- Track for a pipe crawler; the machine has two, side by side.
- Datum: the belt's centreline and the line through both axles.
- Wheels: rim radius 34.5 mm, axles 247 mm apart, twelve teeth each. The teeth are 8 mm wide, stand 4.5 mm above the rim and match a 19 mm pitch at 36.3 mm radius.
- The rims reach 24.5 mm outboard and 15 mm inboard.
- Room: a plate 26.5 mm outboard, the other belt's centreline 53 mm inboard, the hull 48 mm above the axles.
- Drive pull: 37 N at peak. The length must not grow noticeably in use.
- It stands on its outer edge in a 203 mm bore.
- Water, grit, some oil, 0 to 40 °C.
- 24 a year.

The path is 2 × 247 mm plus one turn of twelve pitches, which makes 38 pitches or 722 mm. I mould it endless, because a splice would be a stiff place on such small wheels. Neoprene stands the oil.

Rubber alone would stretch out of pitch. Two woven tapes, 18 × 0.6 mm, lie on the pitch line either side of the holes. At 37 N they see 37 / 21.6 = 1.7 MPa.

The belt is 51 mm wide, which leaves 1 mm to the plate and 2 mm to its neighbour. The carcass is 3 mm thick and the tread 2.5 mm. A 10 mm hole at each pitch takes a tooth.

Chevron grooves lie midway between the holes, so they do not cut into them. They are about 4.4 mm wide at the floor and 6 mm at the top, and this taper lets the mould's slides draw out.

The part in CadQuery (millimetres):

```python
"""Track belt."""

import math
import cadquery as cq

SIDES = (1, -1)  # left, right
BELT_W, BELT_PITCH, WHEEL_TEETH, BELT_SPAN = 51, 19, 12, 13
WHEEL_R, CARCASS_T, TREAD_H, BELT_HOLE_D = 34.5, 3, 2.5, 10
PLY_W, PLY_T, PLY_R = 18, 0.6, WHEEL_TEETH * BELT_PITCH / math.tau  # woven tapes on the pitch line, one each side of the holes
GROOVE_W, GROOVE_DRAFT, CHEVRON_FLAT, CHEVRON_SWEEP = 2.5, 18, 14, 10  # the width is taken where the flanks would meet the inner face
AXLE_Z = WHEEL_R + CARCASS_T + TREAD_H
WHEELBASE = BELT_SPAN * BELT_PITCH


def polar(r, angle):
    return r * math.cos(math.radians(angle)), r * math.sin(math.radians(angle))


def belt_stations(shift):
    """A location at each pitch on the belt's inner face: z outward, x along the belt, y across."""
    straight = [(k + shift) * BELT_PITCH for k in range(BELT_SPAN)]
    angles = [90 - (k + shift) * 360 / WHEEL_TEETH for k in range(WHEEL_TEETH // 2)]
    half = [(s - WHEELBASE / 2, 0, 90) for s in straight] + [(WHEELBASE / 2, 0, a) for a in angles]
    stations = []
    for x, y, a in half + [(-x, y, a + 180) for x, y, a in half]:
        dx, dy = polar(WHEEL_R, a)
        plane = cq.Plane(origin=(x + dx, y + dy, 0), xDir=(*polar(1, a - 90), 0), normal=(*polar(1, a), 0))
        stations.append(cq.Location(plane))
    return stations


def at_stations(shape, shift):
    """Copies of a shape at every station of the belt."""
    return cq.Workplane(obj=cq.Compound.makeCompound([shape.moved(loc) for loc in belt_stations(shift)]))


def loop(r, width):
    """A solid slot around both wheels, centred on the belt's width."""
    return (
        cq.Workplane("XY", origin=(0, 0, -width / 2))
        .slot2D(WHEELBASE + 2 * r, 2 * r)
        .extrude(width)
    )


PLY_Z = (BELT_W - PLY_W) / 2


def make_belt_ply():
    return loop(PLY_R + PLY_T / 2, PLY_W).cut(loop(PLY_R - PLY_T / 2, PLY_W))


ply = make_belt_ply()
edge = BELT_W / 2 + 1
spine = [(-CHEVRON_SWEEP, -edge), (0, -CHEVRON_FLAT / 2), (0, CHEVRON_FLAT / 2), (-CHEVRON_SWEEP, edge)]
chevron = lambda width: [(x - width / 2, y) for x, y in spine] + [(x + width / 2, y) for x, y in spine[::-1]]
deep = CARCASS_T + TREAD_H + 1
groove = (
    cq.Workplane("XY")
    .polyline(chevron(GROOVE_W)).close()
    .workplane(offset=deep)
    .polyline(chevron(GROOVE_W + 2 * deep * math.tan(math.radians(GROOVE_DRAFT)))).close()
    .loft(ruled=True)
)
hole = cq.Workplane("XY", origin=(0, 0, -deep)).circle(BELT_HOLE_D / 2).extrude(2 * deep)

part = (
    loop(AXLE_Z, BELT_W)
    .cut(at_stations(groove.val(), 0.5))
    .union(loop(WHEEL_R + CARCASS_T, BELT_W))
    .cut(loop(WHEEL_R, BELT_W))
    .cut(at_stations(hole.val(), 0))
)
for s in SIDES:
    part = part.cut(ply.translate((0, 0, s * PLY_Z)))

result = part
```
